Job: close the lower end of the round suction chamber in a pool cleaner and hold the mouth of the rubber diaphragm that hangs inside it.

All heights are from the chamber's open end, positive into the chamber. The end face is 62.6 mm across. An O-ring 53 x 2 lies in a recess of 56.6 mm from 0 to 2.8; beyond that the bore is 53.8 mm, narrowing very slightly. The diaphragm's mouth has a groove 3 mm wide with a 41 mm neck, from -27 to -24. Leave room round the diaphragm, which is 36.6 mm across at -18. A bulkhead with a 56 mm hole keeps your part from dropping out. Its upper face is at -3.4 on the body's seam and, with its draft, rises to -3.1 at the two sides, 31 mm out. The body locates the chamber by a shoulder at 173.

With the mouth plugged, 0.8 bar of suction pushes the part into the chamber with about 200 N. It sits in chlorinated water, out of the sun. 30,000 a year.

This is a round part with three seats on one axis: diaphragm, O-ring and chamber end. Injection moulded ABS holds those diameters, and without sun it needs nothing dearer. I draw the mould along the axis, because a parting line across the O-ring's seat would leak.

The diaphragm buttons into a plate 3 mm thick with a 40 mm hole, which squeezes the 41 mm neck by 0.5 mm a side. From there the wall widens as a cone, so suction can reach all round the rubber.

A spigot of 53.4 mm enters the chamber by 10 mm. In the 56.6 mm recess it leaves 1.6 mm for the 2 mm cord, a squeeze of a fifth, and its end is chamfered to lead in. A flange 2.4 mm thick and 62.6 mm across stops on the chamber's end; 200 N on about 490 mm² is 0.4 MPa. The flange clears the bulkhead by 1 mm at the seam and by 0.7 mm at the sides, and below it the cone has 0.2 mm a side in the bulkhead's hole. Over the 173 mm from the chamber's shoulder each of the two mouldings can be 0.3 mm out, together 0.6 mm. A flange 3 mm thick would leave only 0.1 mm at the sides and could foul the bulkhead, so I keep it to 2.4 mm.

The part in CadQuery (millimetres):

```python
"""Inlet cone. The chamber's open end is at z = 43, and z runs into the chamber."""

import cadquery as cq

CONE_FROM, CONE_SEAT_R, CONE_PLATE, CONE_R, CONE_FLANGE_AT, CONE_SPIGOT_R, CONE_TO = 16, 20, 3, 27.8, 40.6, 26.7, 53  # the flange clears the bulkhead by 0.7
CHAMBER_FROM = 43
CHAMBER_BAND_R = 31.3
MOUTH_R = 24

cone = (
    cq.Workplane("XZ")
    .polyline([
        (CONE_SEAT_R, CONE_FROM), (MOUTH_R + 1, CONE_FROM), (CONE_R - 0.1, CONE_FLANGE_AT - 5), (CONE_R, CONE_FLANGE_AT),
        (CHAMBER_BAND_R, CONE_FLANGE_AT), (CHAMBER_BAND_R, CHAMBER_FROM), (CONE_SPIGOT_R, CHAMBER_FROM), (CONE_SPIGOT_R - 0.1, CONE_TO - 1),
        (CONE_SPIGOT_R - 0.7, CONE_TO), (CONE_SPIGOT_R - 1.8, CONE_TO), (CONE_SPIGOT_R - 2, CONE_FLANGE_AT - 5),
        (MOUTH_R - 1.5, CONE_FROM + CONE_PLATE), (CONE_SEAT_R, CONE_FROM + CONE_PLATE),
    ])
    .close()
    .revolve(360, (0, 0, 0), (0, 1, 0))
)

result = cone
```
